Design the front of a 32 A, four-pole industrial plug. Datum: front face of the shroud's floor.

- **Socket:** shroud 57.3 mm outside, 49.7 inside, 46 long; key 6 wide, 5.9 high, beside the earth pin.
- **Pins:** three of 6 mm, one of 8, at 90° on a 25 mm circle. The shoulders of their 10 mm barrels bear on this part 14 mm behind the datum.
- **Carrier behind the pins:** three phase sleeves, bore 10.5 mm, reach 3 mm forward of those shoulders. Its pillar ends 18 mm behind the datum; a central 3.5 mm thread-forming screw reaches to 7.2 mm.
- **Housing:** 62.2 mm rim seats 2.3 mm behind the datum. From the rim: thread 55 x 4 at 5 to 10 mm, then a 51 mm bore to 14 mm, sealed by a 47 x 2 O-ring. A rim notch, 6.5 x 4.2 mm, lies 90° from the key; lock the housing there against 4 N·m, released by screwdriver only.

Plugging force 150 N, IP44, knocks, glow wire 850 °C. 200,000 a year.

The part carries the standard's face, guides the pins and locks the housing, so I mould it in one piece from tough, flame-retardant PA6 V0. Two slides form the whole outside, including the thread, so no core has to unscrew.

Holes 14 mm deep, through floor and posts, guide the pins with 0.4 mm of play at the back, tapering to about 0.1 mm at the front. The phase posts are 10.6 mm at the root and enter the sleeves. The earth post is 12.6 mm and cannot, so the carrier fits one way only. The central boss gives the screw 8 mm of full thread.

The O-ring sits on 48 mm: a 1.5 mm gap squeezes its 2 mm cord by 25 %.

The lock is a sloping pawl about 13 mm long, 3 wide and 1.8 thick, in a recess ahead of the thread. It catches the rim by 1.5 mm, and its toe comes under the rim when the housing turns back, so the pawl cannot be forced outward. The spigot's bore has a flat there, which leaves 1.1 to 1.4 mm of wall behind the recess. The key is a 3 mm web between two full-width ends, which avoids a thick lump.

CAD program (CadQuery, mm):

```python
"""Front body."""

import cadquery as cq
from math import cos, radians, sin, sqrt, tan

DRAFT = 0.6
SLOPE = tan(radians(DRAFT))
PLAY = 0.2
EDGE = 0.5
SHROUD_D, SHROUD_BORE, SHROUD_L = 57.3, 49.7, 46
PIN_CIRCLE = 25
PHASE_D = 6
EARTH_D = 8
PHASE_ANGLES, EARTH_ANGLE = (0, 90, 180), 270
KEY_W, KEY_H, KEY_L, KEY_END, KEY_WEB = 6, 5.9, 12.5, 1.3, 3
COLLAR_D, COLLAR_T, COLLAR_EDGE = 61.6, 2.3, 0.8
LUG_W, LUG_REACH = 10, 37
FLOOR_T = 2.5
PHASE_POST_D, EARTH_POST_D, POST_END = 10.6, 12.6, 14
BOSS_D, BOSS_END, PILOT_D = 7.6, 18, 2.9
BODY_THREAD = 55
BODY_ROOT = 52.6
BODY_THREAD_START = 5
BODY_THREAD_END = 10
SPIGOT_BORE, SPIGOT_L, SPIGOT_FLAT, SPIGOT_FLAT_L = 45.5, 14.6, 18.9, 6.5
ORING_SEAT = 48
ORING_BORE = 51
GROOVE_AT = 10.8
GROOVE_W = 2.6
PAWL_L = 12
PAWL_W = 3
PAWL_T = 2
PAWL_ROOT = 23.3
PAWL_TIP = 29.2
SLIT = 1
PAWL_TOE = 2
LEAD_IN = 0.9
PAWL_BACK = [(PAWL_ROOT, -PAWL_L), (PAWL_TIP, 0)]
PAWL_FLOOR = PAWL_ROOT - PAWL_T - SLIT
AT_POLES = [(PIN_CIRCLE / 2 * cos(radians(angle)), PIN_CIRCLE / 2 * sin(radians(angle)))
            for angle in (*PHASE_ANGLES, EARTH_ANGLE)]
*AT_PHASES, AT_EARTH = AT_POLES


def behind(depth):
    """The plane across the axis at this depth behind a piece's origin."""
    return cq.Workplane("XY", origin=(0, 0, -depth))


outer, inner = SHROUD_D / 2, SHROUD_BORE / 2
lips = (inner + SHROUD_L * SLOPE, SHROUD_L), (outer, SHROUD_L)
land, seat, groove_end = ORING_BORE / 2 - PLAY, ORING_SEAT / 2, GROOVE_AT + GROOVE_W

# Collar with its lug
lug = (
    cq.Workplane("XY")
    .center(0, LUG_W - LUG_REACH)
    .slot2D(2 * LUG_W, LUG_W, 90)
    .extrude(-COLLAR_T)
)
body = (
    cq.Workplane("XY")
    .circle(COLLAR_D / 2)
    .extrude(-COLLAR_T)
    .union(lug)
    .faces(">Z")
    .edges()
    .fillet(COLLAR_EDGE)
)

# Shroud
shroud = (
    cq.Workplane("XZ")
    .polyline([(inner, 0), *lips, (outer, 0)])
    .close()
    .revolve(360, (0, 0), (0, 1))
)
body = (
    body.union(shroud)
    .edges("%CIRCLE")
    .filter(lambda e: e.Center().z > -0.01 and inner - 0.01 < e.radius() < outer + 0.01)
    .fillet(EDGE)
)

# Threaded spigot with the O-ring's groove; its bore has a flat behind the latch
spigot = (
    cq.Workplane("XZ", origin=(0, 0, -COLLAR_T))
    .polyline([
        (0, 0), (BODY_ROOT / 2, 0), (BODY_ROOT / 2, -BODY_THREAD_START), (BODY_THREAD / 2, -BODY_THREAD_START),
        (BODY_THREAD / 2, -BODY_THREAD_END), (land, -BODY_THREAD_END), (land, -GROOVE_AT), (seat, -GROOVE_AT),
        (seat, -groove_end), (land, -groove_end), (land, EDGE - SPIGOT_L), (land - EDGE, -SPIGOT_L), (0, -SPIGOT_L),
    ])
    .close()
    .revolve(360, (0, 0), (0, 1))
)
bore = behind(COLLAR_T + SPIGOT_L).circle(SPIGOT_BORE / 2).extrude(SPIGOT_L - SPIGOT_FLAT_L, taper=DRAFT)
flat_r = SPIGOT_BORE / 2 - (SPIGOT_L - SPIGOT_FLAT_L) * SLOPE
flat_y = sqrt(flat_r**2 - SPIGOT_FLAT**2)
flat_bore = (
    behind(COLLAR_T + SPIGOT_FLAT_L)
    .moveTo(SPIGOT_FLAT, -flat_y)
    .lineTo(SPIGOT_FLAT, flat_y)
    .threePointArc((-flat_r, 0), (SPIGOT_FLAT, -flat_y))
    .close()
    .extrude(COLLAR_T + SPIGOT_FLAT_L - FLOOR_T, taper=DRAFT)
)
body = body.union(spigot).cut(bore).cut(flat_bore)

# Pawl in a blind recess: it bars unscrewing end on, its toe keeps it under the rim, and the rim rides on over its chamfer
recess = (
    behind(COLLAR_T)
    .polyline([(PAWL_FLOOR, -PAWL_L), (outer, -PAWL_L), (outer, outer),
               (PAWL_FLOOR - (outer + PAWL_L) * SLOPE, outer)])
    .close()
    .extrude(-BODY_THREAD_START)
)
toe, root = BODY_THREAD / 2, (PAWL_ROOT - PAWL_T, -PAWL_L)
pawl = (
    behind(COLLAR_T + SLIT)
    .polyline([*PAWL_BACK, (toe, 0), (toe - EDGE, PAWL_TOE), (toe - PAWL_T, PAWL_TOE),
               (toe - PAWL_T - PLAY, -PAWL_L / 3), root, (PAWL_FLOOR, -PAWL_L), (PAWL_FLOOR, -PAWL_L - 1)])
    .close()
    .extrude(-PAWL_W)
    .edges(cq.selectors.NearestToPointSelector((*root, -COLLAR_T - SLIT - PAWL_W / 2)))
    .fillet(EDGE)
)
lead_in = (
    cq.Workplane("XZ")
    .center(PAWL_TIP, -COLLAR_T - SLIT - PAWL_W)
    .polygon(4, 2 * LEAD_IN)
    .extrude(PAWL_L)
)
body = body.cut(recess).union(pawl).cut(lead_in)

# Key: two ends of full width and a web between them
for width, start, length in ((KEY_W, 0, KEY_END), (KEY_WEB, 0, KEY_L), (KEY_W, KEY_L - KEY_END, KEY_END)):
    key = (
        cq.Workplane("XY", origin=(0, -outer - KEY_H, SHROUD_L - start - length))
        .box(width, KEY_H + 1, length, centered=(True, False, False))
        .edges("|Z and <Y")
        .fillet(0.45 * width)
    )
    body = body.union(key)

# Posts that guide the pins, and the boss for the carrier
phase_posts = behind(FLOOR_T).pushPoints(AT_PHASES).circle(PHASE_POST_D / 2).extrude(FLOOR_T - POST_END, taper=DRAFT)
earth_post = behind(FLOOR_T).pushPoints([AT_EARTH]).circle(EARTH_POST_D / 2).extrude(FLOOR_T - POST_END, taper=DRAFT)
boss = behind(FLOOR_T).circle(BOSS_D / 2).extrude(FLOOR_T - BOSS_END, taper=DRAFT)
body = (
    body.union(phase_posts)
    .union(earth_post)
    .union(boss)
    .edges("%CIRCLE")
    .filter(lambda e: abs(e.Center().z + FLOOR_T) < 0.01 and e.radius() < EARTH_POST_D)
    .fillet(EDGE)
)
phase_holes = behind(POST_END).pushPoints(AT_PHASES).circle(PHASE_D / 2 + PLAY).extrude(POST_END, taper=DRAFT)
earth_hole = behind(POST_END).pushPoints([AT_EARTH]).circle(EARTH_D / 2 + PLAY).extrude(POST_END, taper=DRAFT)
pilot = behind(BOSS_END).circle(PILOT_D / 2).extrude(BOSS_END - FLOOR_T, taper=DRAFT)

result = body.cut(phase_holes).cut(earth_hole).cut(pilot)
```
